The flat body of a heavy drone is a box of two horizontal plates. This part closes the box at the tail and carries two push buttons that the ground crew work with gloves on.

- Plates: 3 mm thick, inner faces 54 mm apart. Each has two slots, 2.4 mm wide and 18.6 mm long over their round ends, centred 50 mm to either side of the part's middle.
- Emergency stop: 16 mm threaded body at +25 mm, mid-height, with a 20 mm collar outside and a 19 mm hexagon nut inside.
- Arming button: 12 mm threaded body at -25 mm, mid-height, with a 14 mm nut.
- Room along the tail edge: 170 mm.
- Outdoors, in spray.
- It should go in without screws of its own.
- 120 a year.

The plates can hold this part by themselves if it has tabs for their slots. I rout it from 2 mm phenolic laminate, which is light and needs no tool of its own.

The panel is 156 mm long and 54 mm high, so its edges meet both plates. Two tabs on each edge, 16 mm long, fit the straight part of the slots. They stand out 2.8 mm and so end 0.2 mm below the plates' outer faces.

A round cutter cannot leave a sharp corner beside a tab. Half-round reliefs of 1.3 mm radius there let the long edge seat flat on the plate.

The button holes are 16.2 and 12.2 mm, 0.2 mm over the threaded bodies. Their centres are 50 mm apart, which leaves room for both nuts and a gloved finger. The stop's fit under a hard blow is still to be tried.

The part in build123d (millimetres):

```python
"""Tail web."""

import math
from build123d import *

ARM_ANGLES = (0, 60, 120, 180, 240, 300)
SIDE_ARMS = (0, 3)
ROOT_R = {"side": 285, "corner": 345}  # faces of the root blocks
PLATE_T, BOX_H = 3, 54
NOSE_X, NOSE_Y, SHOULDER_Y = 85, 365, 342
SIDE_INSET = 12
WEB_T, WEB_INSET, WEB_TAB, WEB_PLAY, WEB_RELIEF = 2, 4, 16, 0.2, 1.3
WINDOW_W, WINDOW_H = 42, 44
BUTTON_X = 25
BUTTON_D = 12
MUSHROOM_D = 16
BLOCK_W = 66


def kind(arm):
    return "side" if arm in SIDE_ARMS else "corner"


def on_root(arm, x, y):
    """Where a point of a root block lies on the plates."""
    p = (Rot(0, 0, ARM_ANGLES[arm]) * Pos(ROOT_R[kind(arm)] + x, y)).position
    return p.X, p.Y


BLOCK_OUTLINE = ((-SIDE_INSET, -1), (0, -1), (0, 1), (-SIDE_INSET, 1))
HULL = [(NOSE_X, -NOSE_Y), (NOSE_X, -SHOULDER_Y), *[on_root(arm, x, s * BLOCK_W / 2) for arm in (5, 0, 1) for x, s in BLOCK_OUTLINE][1:-1], (NOSE_X, SHOULDER_Y)]


def web_places(a, b, trims):
    """Length and places of the web behind the hull's edge a to b, and of its twin on the left."""
    a, b = Vector(*a), Vector(*b)
    along = (b - a).normalized()
    inward = Vector(-along.Y, along.X)
    middle = (a + b + along * (trims[0] - trims[1])) / 2 + inward * (WEB_INSET + WEB_T / 2)
    angle = math.degrees(math.atan2(along.Y, along.X))
    twins = [(middle.X, middle.Y, angle)] + [(-middle.X, middle.Y, -angle)] * (abs(middle.X) > 1)
    return round((b - a).length - sum(trims)), twins


def webs():
    """For each kind of web: its length, the middles of its tabs, their length, and its places."""
    side, front_sides = web_places(HULL[4], HULL[5], (6, 3))
    corner, front_corners = web_places(HULL[1], HULL[2], (-2, 1.5))
    cheek, cheeks = web_places(HULL[0], HULL[1], (WEB_INSET + WEB_T + 0.5, -2.5))
    nose, noses = web_places((-NOSE_X, -NOSE_Y), HULL[0], (WEB_INSET, WEB_INSET))
    tail, tails = web_places(HULL[-1], (-NOSE_X, SHOULDER_Y), (7, 7))
    behind = lambda places: [(x, -y, -angle) for x, y, angle in places]
    return {"side": (side, (-90, 0, 90), WEB_TAB, front_sides + behind(front_sides)), "corner": (corner, (0,), WEB_TAB, front_corners + behind(front_corners)),
            "cheek": (cheek, (0,), WEB_TAB / 2, cheeks), "nose": (nose, (-50, 50), WEB_TAB, noses), "tail": (tail, (-50, 50), WEB_TAB, tails)}


WEBS = webs()
which = "tail"

length, tabs, tab, _ = WEBS[which]
with BuildPart() as web:
    with BuildSketch():
        Rectangle(length, BOX_H)
        with Locations(*[(t, 0) for t in tabs]):
            Rectangle(tab, BOX_H + 2 * PLATE_T - 2 * WEB_PLAY)
        with Locations(*[(t + sx * (tab / 2 + WEB_RELIEF), sy * BOX_H / 2) for t in tabs for sx in (1, -1) for sy in (1, -1)]):
            Circle(WEB_RELIEF, mode=Mode.SUBTRACT)
        if which == "nose":
            RectangleRounded(WINDOW_W, WINDOW_H, 2, mode=Mode.SUBTRACT)
        if which == "tail":
            for x, d in ((BUTTON_X, MUSHROOM_D), (-BUTTON_X, BUTTON_D)):
                with Locations((x, 0)):
                    Circle(d / 2 + 0.1, mode=Mode.SUBTRACT)
    extrude(amount=WEB_T)

result = web.part
```
